Where two extruder screws leave the barrel, a PTFE packing seals both shafts, and this part presses it tight and takes up its wear. The packing lies in a round-ended pocket, 57 wide, 32 high and 13 deep, and its rear face is 3 below the wall's; two steel journals of 19.92 turn in it at 600 rpm, 12.5 to either side of the centre, and draw out through it for cleaning. M6 threads in the wall lie 27 above and below the centre; behind the wall, drain holes begin at 21, couplings at 41, and the free height is at least 52 either way, but only 40 at the wall itself, where the room's corners are rounded by 12. The yearly need is 12.

Even pressure round both shafts asks for one piece with a nose that fills the pocket. The nose is 56.9 × 31.9 and 6 long. It starts 3 deep in the pocket, so the flange stands 3 off the wall, and that gap is the travel for taking up wear.

With only 0.05 of play all round, the pocket centres the nose. The shaft holes are 20.5, which leaves 0.29 round each journal, so the follower stays clear of them. If a shaft does run out and touch, tin bronze wears before the steel journal does.

The flange is 64 × 72 and 8 thick, with 6.6 mm holes for the two screws. They sit above and below because the journals take up the width: only 4.5 mm of metal is left between their holes. The part ends 11 behind the wall, well short of the drain holes.

At 12 a year it is milled from solid bronze in two holdings.

CAD program (CadQuery, mm):

```python
"""Packing follower. Its flange stands off the wall, so that the screws close the packing onto both journals.
z runs rearward from the nose's end, which lies 3 inside the wall's rear face; y is up."""

import cadquery as cq

CENTRES = 25
REAR, FRONT = CENTRES / 2, -CENTRES / 2
TWIN = [(REAR, 0), (FRONT, 0)]
SEAL_JOURNAL = 20
STUFFING_BOX = (57, 32)
STUFFING_PLAY = 0.1
FOLLOWER_NOSE = 6
FOLLOWER_FLANGE = (64, 72, 12)
FOLLOWER_T = 8
FOLLOWER_SCREWS = [(0, -27), (0, 27)]
CLEAR = {3: 3.4, 4: 4.5, 5: 5.5, 6: 6.6, 8: 9, 10: 11, 12: 13.5}

width, height, radius = FOLLOWER_FLANGE

nose = (
    cq.Workplane("XY")
    .slot2D(*[size - STUFFING_PLAY for size in STUFFING_BOX])
    .extrude(FOLLOWER_NOSE)
)

flange = (
    cq.Workplane("XY")
    .workplane(offset=FOLLOWER_NOSE)
    .rect(width, height)
    .extrude(FOLLOWER_T)
    .edges("|Z")
    .fillet(radius)
)

result = (
    nose.union(flange)
    .faces(">Z")
    .workplane(origin=(0, 0, FOLLOWER_NOSE + FOLLOWER_T))
    .pushPoints(TWIN)
    .hole(SEAL_JOURNAL + 0.5)
    .faces(">Z")
    .workplane(origin=(0, 0, FOLLOWER_NOSE + FOLLOWER_T))
    .pushPoints(FOLLOWER_SCREWS)
    .hole(CLEAR[6])
)
```
